- A 10B roller chain ties a trolley's two axles together. This piece carries its upper run whenever that run is slack.
- Datum: the underside of the taut run's plates is z = 0; y = 0 is the guide's middle.
- Sprocket centres: y = 583 and −568, the second moving back to −594 as the chain wears. Tip radius 56 mm.
- The chain is 19.6 mm wide over its pins. Its middle runs 15 mm from the upright wall of a 2 mm sheet case, which carries the guide.
- The lower run passes 90 mm below.
- Chain mass 0.96 kg/m, speed 0.13 m/s, both ways. Dusty, lightly oiled.
- Quantity: 20 a year.

The load is tiny: 0.8 m of chain weighs under 8 N. What counts is that steel plates slide on the guide in both directions, in dust, with little oil. Acetal does that quietly and hardly wears the chain.

The bar is 800 long, 25 wide and 15 high. Starting at the wall, 25 mm reaches past the far end of the pins. Its top lies 1.4 mm under the straight line of the taut run, so only a hard pull keeps the chain clear. Over the 1.15 m between sprockets the chain sags that far under its own 9.4 N/m at 9.4 × 1.15² / (8 × 0.0014), about 1,100 N; at any lower pull it rubs on the guide too, but never with more than its weight. Both ends slope at 45°, because a square end would catch the links as they arrive.

It is sawn from bar and drilled. Three blind M5 threads, 280 mm apart and 16 deep, take screws from outside the case, so no nut or screw head lies near the chain.

The model, in build123d:

```python
"""Chain guide. The case's wall lies on z = 0; the chain runs up its sloping ends onto the face at +y."""

import math
from collections import namedtuple
from build123d import *

Chain = namedtuple("Chain", "pitch roller inner_width link_width pin pin_length plate_height plate_t tooth_width")  # ISO 606
Drilling = namedtuple("Drilling", "place d depth tapped blind reamed", defaults=[False])
PITCH = {4: 0.7, 5: 0.8, 6: 1, 8: 1.25, 10: 1.5, 12: 1.75, 14: 2}
WHEEL_FLANGE_D = 166
AXLE_Z = WHEEL_FLANGE_D / 2
DRIVE_AXLE_Y = 790
CHAIN_10B = Chain(15.875, 10.16, 9.65, 13.28, 5.08, 19.6, 14.73, 1.6, 9.1)
TIE_TEETH = 21
TIE_CASE_X = 166
TIE_CASE_L = 1356
TIE_CASE_W = 68
TIE_CASE_END = 95
GUIDE_L, GUIDE_W, GUIDE_H, GUIDE_GAP, GUIDE_SCREW_PITCH = 800, 25, 15, 1.5, 280  # it carries the upper run when that is the slack one
SHEET_T = 2
EAST = (1, 0, 0)
NORTH = (0, 1, 0)
UP = (0, 0, 1)
BELOW = (Align.CENTER, Align.CENTER, Align.MAX)


def at(origin, z_dir=UP, x_dir=None):
    """A place whose z axis points along z_dir."""
    return Location(Plane(origin, x_dir=x_dir or (NORTH if abs(z_dir[0]) == 1 else EAST), z_dir=z_dir))


def drillings(piece, places, d, depth, tapped=False, blind=False):
    """Holes at places of the product, in the coordinates of the piece that stands at `piece`."""
    return [Drilling(piece.inverse() * place, d, depth, tapped, blind) for place in places]


def drill(holes):
    """Cuts the holes; a blind one runs on at its core size and ends in the drill's point."""
    for hole in holes:
        with Locations(hole.place):
            Cylinder(hole.d / 2, hole.depth, align=BELOW, mode=Mode.SUBTRACT)
            if hole.blind:
                pitch = PITCH[hole.d] if hole.tapped else 0
                core, depth = (hole.d - pitch) / 2, hole.depth + 3 * pitch
                Cylinder(core, depth, align=BELOW, mode=Mode.SUBTRACT)
                with Locations((0, 0, -depth)):
                    Cone(0, core, core * math.tan(math.radians(20)), align=BELOW, mode=Mode.SUBTRACT)


def pitch_radius(chain, teeth):
    return chain.pitch / 2 / math.sin(math.pi / teeth)


TIE_Y = DRIVE_AXLE_Y + TIE_CASE_END - TIE_CASE_L / 2
GUIDE_Z = round(AXLE_Z + pitch_radius(CHAIN_10B, TIE_TEETH) - CHAIN_10B.plate_height / 2 - GUIDE_GAP - GUIDE_H / 2)
CHAIN_GUIDE = at((TIE_CASE_X + TIE_CASE_W / 2 - SHEET_T, TIE_Y, GUIDE_Z), EAST)
GUIDE_SCREWS = [CHAIN_GUIDE * Pos(k * GUIDE_SCREW_PITCH, 0, SHEET_T) for k in (-1, 0, 1)]
GUIDE_HOLES = drillings(CHAIN_GUIDE, [p * Pos(0, 0, -SHEET_T) for p in GUIDE_SCREWS], 5, 16, tapped=True, blind=True)

with BuildPart() as guide:
    with BuildSketch():
        Trapezoid(GUIDE_L, GUIDE_H, 45)
    extrude(amount=-GUIDE_W)
    drill(GUIDE_HOLES)

result = guide.part
```
